- Job: hold down and locate the rear end of a 32 kg battery inside a mobile robot's steel hull.
- Datum: top of the hull floor, on the robot's centre plane.
- Two steel runners stand on the floor, with inner faces 57 mm each side of centre. They are 63 mm high and carry the battery's weight. Weld seams run along the corners between floor and runners.
- The battery's keel slides in lengthwise between the runners. Its underside is 52 mm above the floor and it is 11 mm thick.
- The keel has two 7 mm holes, 35 mm each side of centre, for M6 x 20 screws put in from above.
- Load: about 140 N lengthwise, in a quick stop on a ramp.
- The battery comes out for exchange, so the joint is opened repeatedly.
- 60 a year.

The battery needs two threads right under its keel, and nothing may stand in the keel's way. A plate on edge across the hull does this: 114 mm long to fill the gap between the runners, and 52 mm high so that its top edge just meets the keel.

It is laser-cut from 12 mm S235. The thickness comes from the threads: an M6 hole tapped into the edge leaves 3 mm of steel on each side. An M6 x 20 screw passes the 11 mm keel and engages 9 mm, and the holes are 14 mm deep so that it can't bottom.

The lower corners are cut off by 8 mm, which clears the seams between floor and runners. The 140 N load is small for a plate supported along its foot and both ends, so no ribs are needed.

The model, in CadQuery:

```python
"""Battery rail. x runs across the hull from its centre plane, y up from the top of the floor, z through the plate. BATTERY_BOLTS and the sizes named _Y and _Z are in the robot's axes instead: x along it from its middle, y across from its centre plane, z up from the ground."""

import cadquery as cq


def grid(xs, ys):
    return [(x, y) for x in xs for y in ys]


WALL = 6
HULL_Z = 62
FLOOR_Z = HULL_Z + WALL
KEEL = (112, 11)
BATTERY_BOLTS = grid((300,), (-35, 35))
BATTERY_Z = 131  # the battery's underside, which rests on the runners
KEEL_Z = BATTERY_Z - KEEL[1]
RUNNER_Y = KEEL[0] / 2 + 1
RAIL_T = 12


def stiffener(long, wide, thick):
    """A flat bar that stands on y = 0. The corners there are cut to clear the seams."""
    return (
        cq.Workplane("XY")
        .box(long, wide, thick, centered=(True, False, False))
        .edges("|Z and <Y")
        .chamfer(8)
    )


high = KEEL_Z - FLOOR_Z
bolt_holes = (
    cq.Workplane("XZ", origin=(0, high, RAIL_T / 2))
    .pushPoints([(y, 0) for x, y in BATTERY_BOLTS])
    .circle(6 / 2)
    .extrude(14)
)
rail = stiffener(2 * RUNNER_Y, high, RAIL_T).cut(bolt_holes)

result = rail
```
